At the top of a ladling machine's pedestal, an upright steel plate 25 mm thick rises 85 mm above a level ledge, 15 mm thick. The machine is bolted to the plate's outer face, and its upper M20 bolt, 45 mm above the ledge, pulls the plate outward with about 1.5 kN. This part braces the plate from the ledge, on the inner side, where the ledge reaches 130 mm back. The bolt is screwed into the plate itself, and its axis passes more than 60 mm to one side of this part. Sixty pedestals a year stand beside hot furnaces.

The load is modest: 1.5 kN at 45 mm is 68 N m, which the 25 mm plate would carry alone at a few MPa. The brace is there to keep its free top edge from working, and to hold it square to the ledge while the two are welded. A light piece is enough, cut by laser from 8 mm mild steel and welded along two edges.

It stands 80 mm high, 5 mm short of the plate's top, so that the weld can end on the plate. Along the ledge it runs 99 mm, longer than it is high. The sloping side starts 15 mm out at the top and ends 12 mm above the ledge, so neither tip is a thin point that would burn away in welding.

The inner corner is left square to serve as the gauge, so the weld between plate and ledge has to stop short of it.

The part in CadQuery (millimetres):

```python
"""Pedestal gusset. On the ledge it props the top of the 25 mm upright plate."""

import cadquery as cq

STUB_D = 114.3
PEDESTAL_HEAD_TOP = 2085
LEDGES = (1785, 1985)
LEDGE_T = 15
PEDESTAL_CHEEK_T = 8

high = PEDESTAL_HEAD_TOP - LEDGES[1] - LEDGE_T - 5
plate = (
    cq.Workplane("XY")
    .polyline([(0, 0), (STUB_D - 15, 0), (STUB_D - 15, 12), (15, high), (0, high)])
    .close()
    .extrude(PEDESTAL_CHEEK_T)
    # the two corners at the ends of the sloping edge
    .edges("|Z")
    .edges(cq.selectors.BoxSelector((10, 10, 0), (STUB_D, high + 1, PEDESTAL_CHEEK_T)))
    .fillet(3)
)

result = plate
```
